This is the last gear of a toy truck's drive. It turns freely on the axle and drives it through a slipping clutch. Datum: the face towards the clutch, with z away from it.

- Axle: 6 mm. A retaining clip, 11 mm across, stops the gear at z 10.
- Driving pinion: 12 teeth, module 0.8, 20°, profile shift +0.3, from z 0 to 7.5, at 26.4 mm centres. The reduction is 4.5:1.
- On the pinion's shaft, a wheel 39.5 mm across turns between z 7.5 and 12.5.
- Clutch ring: 26 mm across, pressed on the face with 34 N, or 39 N when slipping. It has eight pockets, 1.5 mm deep, open outward from 9.7 mm radius, with 30° flanks and a floor 2 mm wide.
- Slip torque is up to 1 N m.
- Greased, closed box, up to 40 °C.
- 100,000 a year.

Sliding on steel and against the clutch ring calls for acetal, and moulding forms teeth and clutch dogs in one piece.

The ratio asks for 54 teeth. Their profile is shifted by −0.3 to match the pinion at standard centres. At 1 N m the tooth force is 1 / 0.0216 = 46 N, spread over a face 6 mm wide.

The neighbouring wheel passes 6.6 mm from the axle's centre. Beyond the teeth, the gear therefore shrinks to a hub 10.4 mm across, which runs on to the clip at z 10. The bore is 6.2 mm.

Eight dogs, 1.5 mm high with 30° flanks, stand between 10 and 13 mm radius. Under overload they lift the ring and ride over.

The far side is cored to leave a 2.5 mm web. The gate sits on a small pad at 16.5 mm radius, clear of the ring.

CAD program (FreeCAD, mm):

```python
"""Output gear."""

from math import acos, cos, pi, radians, sin, tan

import FreeCAD as App
import Part
from FreeCAD import Vector

DRAFT = 1
LEAST_DRAFT = 0.6
AXLE_D = 6
MODULE = 0.8
OUTPUT_Z = 54
SHIFT = 0.3
BACKLASH = 0.12
OUTPUT_AT = -4
OUTPUT_W = 6
CLIP_AT = 6
DOGS = 8
DOG_R = (10, 13)
DOG_H = 1.5
DOG_FLANK = 30
GEAR_GATE, GATE_PAD_D = (DOG_R[1] + 3.5, 0), 2.6


def both_sides(half):
    """A whole outline from its right half."""
    return half + [(-x, y) for x, y in reversed(half)]


def post(at, d, root, tip, taper=LEAST_DRAFT):
    """An upright boss or cored hole, d across at its tip."""
    high = abs(tip - root)
    up = Vector(0, 0, 1 if tip > root else -1)
    return Part.makeCone(d / 2 + high * tan(radians(taper)), d / 2, high, Vector(*at, root), up)


def teeth(count, width):
    """A wheel with 20 degree involute teeth, shifted in, with a gap on x."""
    shift, turn = -SHIFT, pi / count
    pitch, angle = MODULE * count / 2, radians(20)
    base, root, tip = pitch * cos(angle), pitch + MODULE * (shift - 1.25), pitch + MODULE * (shift + 1)
    involute = lambda a: tan(a) - a
    half = lambda r: (MODULE * (pi / 2 + 2 * shift * tan(angle)) - BACKLASH) / (2 * pitch) + involute(angle) - involute(acos(min(base / r, 1)))
    point = lambda r, k, side: Vector(r * cos(a := turn + 2 * pi * k / count + side * half(r)), r * sin(a), 0)
    edges = []
    for k in range(count):
        edges += [
            Part.Arc(point(root, k, -1), point(pitch, k, -1), point(tip, k, -1)).toShape(),
            Part.LineSegment(point(tip, k, -1), point(tip, k, 1)).toShape(),
            Part.Arc(point(tip, k, 1), point(pitch, k, 1), point(root, k, 1)).toShape(),
            Part.LineSegment(point(root, k, 1), point(root, (k + 1) % count, -1)).toShape(),
        ]
    return Part.Face(Part.Wire(edges)).extrude(Vector(0, 0, width))


# Ramped face teeth under z = 0.
run = DOG_H / tan(radians(DOG_FLANK))
outline = [Vector(DOG_R[0], y, z) for y, z in both_sides([(1 + run, 0), (1, -DOG_H)])]
dog = Part.Face(Part.makePolygon(outline + outline[:1])).extrude(Vector(DOG_R[1] - DOG_R[0], 0, 0))

gear = (
    teeth(OUTPUT_Z, OUTPUT_W)
    .cut(post((0, 0), 36, OUTPUT_W, 2.5, DRAFT))
    .fuse(post((0, 0), 10.4, 2.5, CLIP_AT - OUTPUT_AT))
)
for k in range(DOGS):
    gear = gear.fuse(dog.rotated(Vector(0, 0, 0), Vector(0, 0, 1), 360 / DOGS * k))
gear = gear.fuse(post(GEAR_GATE, GATE_PAD_D, 0, -DOG_H))  # takes the gate, clear of the clutch ring
gear = gear.cut(post((0, 0), AXLE_D + 0.2, CLIP_AT - OUTPUT_AT, 0))

result = gear.removeSplitter()
Part.show(result)
```
